- Closes one side of a machine's base cabinet and carries a ventilation unit. Both sides need one: 20 a year.
- Datum: centre of the base's side, x toward the rear, z up.
- The frame's side is 1,400 × 582 mm; the opening inside its tubes is 1,300 × 482 mm, divided by two 50 mm uprights, flush with the frame's face, at x −385 and +325.
- The frame offers M5 threads at x ±669 with z −254, 0 and +254, and at x ±225 with z ±254.
- The ventilation unit is centred at x −530, z +19. Its body is 90 mm square, its flange 125 mm square, with M3 screws at ±54 mm both ways. It weighs 0.3 kg.
- The panel comes off for access to wiring. Workshop air, splashes, knocks from trolleys.

Nothing here needs a fold. The frame backs the panel all round, so I cut it flat by laser from 1.5 mm DC01 and paint it. At 1,388 × 536 mm it laps the tubes by 44 mm at the ends and 27 mm above and below, and stops 6 mm short of the frame's ends. It weighs about 9 kg, which one person can lift away.

Ten 8 mm holes, with 15 mm washers under the screw heads, give M5 screws 1.5 mm of play each way. That takes up 3 mm of error over the 1,338 mm between the end rows, and a welded frame of this length is easily 2 mm out. Holes of 6 mm would leave 0.5 mm each way and take up only 1 mm. No two neighbouring screws along an edge are more than 450 mm apart.

The 92 mm square cut-out leaves 1 mm round the ventilation unit, with four 3.4 mm holes for its screws. A flat panel has no hand, so the same piece fits both sides.

CAD program (build123d, mm):

```python
"""Side skin, drawn lying flat: x toward the rear, y up (the brief's z), its thickness centred on z = 0."""

from build123d import *

CLEAR = {3: 3.4, 4: 4.5, 5: 5.5, 6: 6.6, 8: 9, 10: 11}
DEPTH = 1400
BASE_LOW, BASE_TOP, TOP_T, SHEET = 120, 710, 8, 1.5
TUBE = 50
FRAME_TOP = BASE_TOP - TOP_T
FRAME_MID = (BASE_LOW + FRAME_TOP) / 2
MID_Y = DEPTH / 2
SKIN_H = 536
SKIN_INSET = 6
SKIN_ROW = 254
SKIN_SIDE_Y = 225
VENT_Y, VENT_Z, VENT_CUT, VENT_HOLES = 170, 430, 92, 54


def frame(at, z, x=None):
    """A place at a point, with its z axis (and x axis) along the given ways."""
    return Plane(origin=at, z_dir=z, x_dir=x).location


CUT = Mode.SUBTRACT


def span(s):
    return sorted(s) if isinstance(s, (tuple, list)) else (-s / 2, s / 2)


def point(axis, at, along):
    return {"X": (along, *at), "Y": (at[0], along, at[1]), "Z": (*at, along)}[axis]


def corners(u, v, at=(0, 0)):
    return [(at[0] + i * u, at[1] + j * v) for j in (-1, 1) for i in (-1, 1)]


def boss(axis, d, along, at=((0, 0),), mode=Mode.ADD):
    a, b = span(along)
    with Locations(*(frame(point(axis, p, (a + b) / 2), point(axis, (0, 0), 1)) for p in at)):
        Cylinder(d / 2, b - a, mode=mode)


def holes(axis, d, along, at=((0, 0),)):
    boss(axis, d, along, at, CUT)


def prism(axis, outline, along, mode=Mode.ADD):
    """An extruded outline of (u, v) or (u, v, corner radius)."""
    a, b = span(along)
    with BuildSketch({"X": Plane.YZ.offset(a), "Y": Plane.XZ.offset(-a), "Z": Plane.XY.offset(a)}[axis]) as sketch:
        Polygon(*(p[:2] for p in outline), align=None)
        for u, v, r in (p for p in outline if len(p) == 3):
            fillet(sketch.vertices().sort_by_distance((u, v, 0))[0], r)
    extrude(sketch.sketch, b - a, dir=point(axis, (0, 0), 1), mode=mode)


def rounded(u, v, r):
    (u0, u1), (v0, v1) = span(u), span(v)
    return [(u0, v0, r), (u1, v0, r), (u1, v1, r), (u0, v1, r)]


def skin_holes(length, inner):
    end = (length - TUBE) / 2 - SKIN_INSET
    return corners(end, SKIN_ROW) + corners(inner, SKIN_ROW) + [(-end, 0), (end, 0)]


def skin(length, inner):
    prism("Z", rounded(length - 2 * SKIN_INSET, SKIN_H, 2), SHEET)
    holes("Z", 8, SHEET, skin_holes(length, inner))  # M5 with 15 mm washers; the play takes up the welded frame's error


with BuildPart() as sheet:
    skin(DEPTH, SKIN_SIDE_Y)
    u, v = VENT_Y - MID_Y, VENT_Z - FRAME_MID
    prism("Z", rounded([u + s for s in span(VENT_CUT)], [v + s for s in span(VENT_CUT)], 1), SHEET, CUT)
    holes("Z", CLEAR[3], SHEET, corners(VENT_HOLES, VENT_HOLES, (u, v)))

result = sheet.part
```
